- Carries a small nest that docks at a track's end, takes one chip and withdraws 5 mm, over 3,000 times an hour.
- Datum: middle of the guide carriage's top, nest withdrawn; docking moves it 5 mm toward -x.
- Carriage: M3 threads, 3 deep, at x ±5, y ±7.5.
- Air cylinder: along x, behind its rod. The rod's end face is at x -19.5, z 10, with an M3 thread. It pushes 57 N, also if the nest jams.
- Nest: underside at z 45, x 6.8 to 30, 22 wide; the chip lies at z 58. M3 screws at x 24, y ±5 reach 6 mm below it.
- A 4 mm pin, 24 long, at x 14, z 26 must reach y 24 to work a lever with 2 N.
- The fixed track ends at x 1.5, above z 42.3.
- 60 a year.

Carriage, rod and nest lie at three heights, and one milled profile joins them: a foot, a lug for the rod and a column for the nest. It is 6061, which keeps the stroking mass low, and 22 mm wide like the nest.

The foot is 5.5 mm thick. An M3x8 screw then enters the carriage by 2.5 mm and cannot bottom in its 3 mm threads.

The column starts 2 mm behind the nest's edge. When docked it stays 2.3 mm from the track, where a flush one would have 0.3.

The cylinder blocks the rod from behind, so its screw goes in from the nest's side. A 6 mm hole through the column passes the 5.5 mm head and the key.

In a jam, 57 N acts 55 mm above the foot's middle: 3,100 N mm. Across the screw holes 15.2 mm of width is left, 77 mm³, so the stress is about 41 MPa. The lever's pin is pressed into a reamed hole in the column.

The part in OpenSCAD (millimetres):

```openscad
// Nest arm, drawn withdrawn. The brief's datum, the middle of the carriage's top, lies at x -112, y 0, z 80 here.

$fn = 96;

eps = 0.01;

PITCH = 0.5;  // M3, ISO 261 coarse
CLEARANCE = 3.4;  // M3, ISO 273 medium
ROD_STAND_OUT = 4.5;  // compact cylinder of bore 12
DOWEL_GRIP = 0.02;
PART_T = 2.5;
DECK_Z = 900;
TAPE_Z = 1040;
NOZZLE_R = 100;

PICK_FLOOR = TAPE_Z + 0.5 - PART_T;
NEST_FLOOR = PICK_FLOOR - DECK_Z;
NEST_STROKE = 5;
NEST_X = [-NOZZLE_R - 5.2, -82];
NEST_Z = [125, NEST_FLOOR + 2];
SEPARATOR_TABLE_TOP = 70;
NEST_RAIL_X = -112;
NEST_CYLINDER = [-141, 0, 90];
NEST_LUG_X = NEST_CYLINDER[0] + ROD_STAND_OUT + NEST_STROKE;
FOLLOWER = [-98, 0, 106];
FOLLOWER_PIN = 4;

width = 22;
low = SEPARATOR_TABLE_TOP + 10;
lug = NEST_LUG_X;
column = NEST_X[0] + 2;

// Clearance hole for an M3 screw whose head bears at the origin, facing +z.
module clear(length) {
    translate([0, 0, -length])
        cylinder(d = CLEARANCE, h = length + eps);
}

// Blind tapped hole for an M3 screw whose head bears at the origin, with the core drilled deeper.
module tap(length) {
    depth = length + ceil(3 * PITCH) / 2;
    core = depth + ceil(3 * PITCH);
    translate([0, 0, -depth])
        cylinder(d = 3, h = depth);
    translate([0, 0, -core])
        cylinder(d = 3 - PITCH, h = core);
}

module profile() {
    polygon([
        [lug, low],
        [NEST_X[1], low],
        [NEST_X[1], NEST_Z[0]],
        [column, NEST_Z[0]],
        [column, low + 5.5],
        [lug + 6, low + 5.5],
        [lug + 6, low + 17],
        [lug, low + 17]
    ]);
}

difference() {
    rotate([90, 0, 0])
        linear_extrude(height = width, center = true)
            profile();

    // a key reaches the rod's screw
    translate([column - eps, 0, NEST_CYLINDER[2]])
        rotate([0, 90, 0])
            cylinder(d = 6, h = NEST_X[1] - column + 2 * eps);

    // follower pin
    translate(FOLLOWER)
        rotate([90, 0, 0])
            cylinder(d = FOLLOWER_PIN - DOWEL_GRIP, h = width + 2 * eps, center = true);

    // arm screws
    for (x = [-5, 5], y = [-7.5, 7.5])
        translate([NEST_RAIL_X + x, y, SEPARATOR_TABLE_TOP + 15.5])
            clear(8);

    // rod screw
    translate([lug + 6, 0, NEST_CYLINDER[2]])
        rotate([0, 90, 0])
            clear(12);

    // nest screws
    for (y = [-5, 5])
        translate([-88, y, NEST_Z[1] - 5])
            tap(16);
}
```
